Design the front half of the cover round a robot's left shoulder servo. It is touched by visitors but carries no arm load.

Datum: centre of the shoulder's roll axis, which runs along y. x points to the body, y forward, z up. The halves part at y 0.

- Servo bracket: outer faces at y ±21.2; it runs toward the body, and its corners are 28 mm from the x axis at x 58. On its front face four M3 button heads, at x 30.5 and 39, z ±10, reach y 22.8.
- The upper arm's fork hangs down at 0° and swings 0 to 100° about y, away from the body. Its leg has its inner face at y 26 and is joined to the servo's 22 mm output.
- The upper arm's cover continues a ball of radius 43 from y 25.8 forward.
- A disc with a collar of radius 33, and 31.05 inside, ends at x 58.6.
- Rear half: two 2.9 mm tapping screws at x 49, z ±24.5, in sleeves that end at y 8.
- 1,000 a year.

The visible shape is a slice of a 43 mm ball on a round neck, so that the ball looks whole at every arm angle. PC-ABS stands knocks, and injection moulding gives the 2.4 mm wall with its bosses.

The slice ends in a flat at y 25. That leaves 1 mm to the swinging fork. The wall behind it is 2 mm thick, with its inside at y 22.96: it clears the bracket by 1.8 mm, but the two screw heads at x 30.5 by only 0.16 mm, which the scatter of bending and moulding can use up. So the inside has a pocket 7 mm across and 0.4 mm deep over each of these two heads. That gives them 0.56 mm, of which bending can take 0.3 mm and moulding 0.2 mm; 1.6 mm of wall remains there. An opening of 58 mm in the flat passes the servo's output; both pockets just break into its edge.

The neck has a radius of 33 mm: its inside, at 30.6, clears the bracket's corners by about 2.6 mm. Its end is bevelled by 20° about x 58, so that the seam to the collar is 1 mm wide at the outside and narrows to 0.25 mm at the collar's inner edge.

Along the parting line a stepped lip, 1.5 mm long, slips into the rear half and lines the two up. Two cored bosses with 2.3 mm pilots start at y 8, where the rear half's sleeves end. The screws come from behind, so the front shows none.

The model, in CadQuery:

```python
"""Left shoulder front cover."""

from math import radians, sqrt, tan
import cadquery as cq

COVER = 2.4  # wall of the small covers
COVER_LAP, LAP_PLAY = 1.5, 0.24  # stepped joint between two half shells
INSERT_L = 6
ROLL_SERVO_HOLES = [(30.5, -10), (30.5, 10)]  # only these two heads lie under the flat
HEAD_POCKET = (7, 0.4)  # across and deep, in the flat's inside over a screw head
BALL_R, BALL_SLICE, NECK_R, NECK_END, SEAM = 43, 25, 33, 58, 0.8
JOIN_Y = 8  # where the bosses of two half covers meet
PILOT, OUTSIDE = 2.3, 6  # boss for a 2.9 screw
COVER_SCREWS = [(49, -24.5), (49, 24.5)]  # screws that join the halves (x, z)
CAP_RIM = sqrt(BALL_R**2 - BALL_SLICE**2)


def shoulder_body(inset):
    """The middle slice of the ball, on its neck."""
    ball_r, neck_r = BALL_R - inset, NECK_R - inset
    ball = (
        cq.Workplane("YZ")
        .moveTo(0, -ball_r)
        .threePointArc((-ball_r, 0), (0, ball_r))
        .close()
        .revolve(360, (0, 0, 0), (0, 1, 0))
    )
    neck = (
        cq.Workplane("XY")
        .polyline([(10, 0), (10, -neck_r), (NECK_END + 4, -neck_r), (NECK_END + 8, 0)])
        .close()
        .revolve(360, (0, 0, 0), (1, 0, 0))
    )
    seat_r = CAP_RIM + SEAM + inset
    seat = (
        cq.Workplane("XY", origin=(0, BALL_SLICE - inset * 0.85, 0))
        .polyline([(0, 0), (-seat_r, 0), (-seat_r - 30 * tan(radians(3)), 30), (0, 30)])
        .close()
        .revolve(360, (0, 0, 0), (0, 1, 0))
    )
    return ball.union(neck).cut(seat)


# half shell with the lip of the stepped joint
front = cq.Workplane("XY").box(200, 100, 200, centered=(True, False, True)).translate((0, -COVER_LAP, 0))
behind = cq.Workplane("XY").box(200, 100, 200, centered=(True, False, True)).translate((0, 0.02 - 100, 0))
cover = (
    shoulder_body(0)
    .intersect(front)
    .cut(shoulder_body(COVER))
    .cut(behind.cut(shoulder_body(COVER / 2 + LAP_PLAY / 2)))
)

# end of the neck, whose edge is bevelled outward
bevel = 6 * tan(radians(20))
room = (
    cq.Workplane("XY")
    .polyline([
        (-50, 0),
        (NECK_END + bevel, 0),
        (NECK_END + bevel, -(NECK_R - 1 - 6)),
        (NECK_END - bevel, -(NECK_R - 1 + 6)),
        (NECK_END - bevel, -60),
        (-50, -60),
    ])
    .close()
    .revolve(360, (0, 0, 0), (1, 0, 0))
)
cover = cover.intersect(room)

# opening in the flat, and pockets over the screw heads
opening = cq.Workplane("XZ", origin=(0, BALL_SLICE + 1, 0)).circle(58 / 2).extrude(COVER + 2)
inside = BALL_SLICE - COVER * 0.85
pockets = (
    cq.Workplane("XZ", origin=(0, inside + HEAD_POCKET[1], 0))
    .pushPoints(ROLL_SERVO_HOLES)
    .circle(HEAD_POCKET[0] / 2)
    .extrude(HEAD_POCKET[1] + 1)
)
cover = cover.cut(opening).cut(pockets)

# cored bosses for thread-forming screws, up to the wall
slope = tan(radians(0.6))
within = shoulder_body(0.7)
for x, z in COVER_SCREWS:
    boss = (
        cq.Workplane("XY", origin=(x, JOIN_Y, z))
        .polyline([
            (PILOT / 2, 0),
            (OUTSIDE / 2, 0),
            (OUTSIDE / 2 + 64 * slope, 64),
            (PILOT / 2 - (64 - INSERT_L) * slope, 64),
            (PILOT / 2, INSERT_L),
        ])
        .close()
        .revolve(360, (0, 0, 0), (0, 1, 0))
    )
    cover = cover.union(boss.intersect(within))

result = cover
```
